This is the fixed half of a small outrunner motor. It holds the stator and both bearings, and bolts to a plastic arm. Take its underside as z = 0, on the motor axis.

It stands in a 30 mm round recess. Four M3 screws come up from below at (±8, 0) and (0, ±9.5), and reach z 3.9. Two 3 × 7 × 3 mm ball bearings sit with their outer faces at z 0 and z 11.5. The stator core has a 9.04 mm bore and lies from z 7 to 11; its winding hangs down to z 4.8 outside an 11.8 mm circle. Three wires leave midway between two screws, and cooling air comes up from the arm.

The rotor turns at up to 18,100 rpm, pulls up with 5 N, reacts 0.05 N m and tilts with up to 0.22 N m. We need 2,000 a year, for use on damp grass.

The two bearings must share one axis at 18,100 rpm, so the base is turned from 6061-T6 bar with both seats bored in one chucking. The seats are 6.99 mm, at most 0.01 mm tight, because more would close the play of such small bearings. A 6 mm step between them stops each one. Their centres are 8.5 mm apart, so the 0.22 N m tilt puts 26 N on each.

The tube is 9 mm outside, which leaves a 1 mm wall, and an 11 mm collar ends at z 7 to carry the stator. The flange is 25 mm across and 3.5 mm thick: seven turns of M3 thread, and 1.3 mm below the winding.

Four 9 mm scallops are milled between the screws. They let air up and wires out, and leave about 1.8 mm of metal beside the nearest threads. Anodising protects it from damp. Both bearing seats are plugged meanwhile: a coat 0.01 mm thick grows half outward, so it would narrow them by 0.01 mm and double the press.

The part in FreeCAD (millimetres):

```python
"""Motor base."""

import FreeCAD as App
import Part
from FreeCAD import Vector


def square_of(centre, pitch):
    return [(centre[0] + i * pitch / 2, centre[1] + j * pitch / 2) for i, j in ((-1, 1), (1, 1), (1, -1), (-1, -1))]


BASE_D, BASE_T, SCALLOP_D, SCALLOP_R = 25, 3.5, 9, 11
MOTOR_HOLES = [(8, 0), (0, 9.5), (-8, 0), (0, -9.5)]  # the 16 x 19 cross of 22 mm motors, M3
TUBE_OD, TUBE_H, COLLAR_D, STEP_D = 9, 11.5, 11, 6
BEARING_D = 7
BEARING_W = 3
BEARING_GRIP = 0.01  # press of the outer rings; more would close these small bearings' play
STATOR_Z = 7
LEAD_IN = 0.3


def discs(points, diameter, height):
    return [Part.makeCylinder(diameter / 2, height, Vector(x, y, 0)) for x, y in points]


def turned(profile):
    """The solid that a half section (radius, z) sweeps about z."""
    points = [Vector(r, 0, z) for r, z in profile]
    face = Part.Face(Part.makePolygon(points + points[:1]))
    return face.revolve(Vector(0, 0, 0), Vector(0, 0, 1), 360)


def scallops():
    return discs(square_of((0, 0), SCALLOP_R * 2**0.5), SCALLOP_D, BASE_T)


seat, step, c = (BEARING_D - BEARING_GRIP) / 2, STEP_D / 2, LEAD_IN
base = turned([(seat + c, 0), (BASE_D / 2 - c, 0), (BASE_D / 2, c), (BASE_D / 2, BASE_T - c), (BASE_D / 2 - c, BASE_T), (COLLAR_D / 2, BASE_T),
               (COLLAR_D / 2, STATOR_Z), (TUBE_OD / 2, STATOR_Z), (TUBE_OD / 2, TUBE_H - c), (TUBE_OD / 2 - c, TUBE_H), (seat + c, TUBE_H), (seat, TUBE_H - c),
               (seat, TUBE_H - BEARING_W), (step, TUBE_H - BEARING_W), (step, BEARING_W), (seat, BEARING_W), (seat, c)])
base.rotate(Vector(0, 0, 0), Vector(0, 0, 1), 45)  # puts the seam of the rim in a scallop
base = base.cut(scallops() + discs(MOTOR_HOLES, 3, BASE_T))

result = base.removeSplitter()
Part.show(result)
```
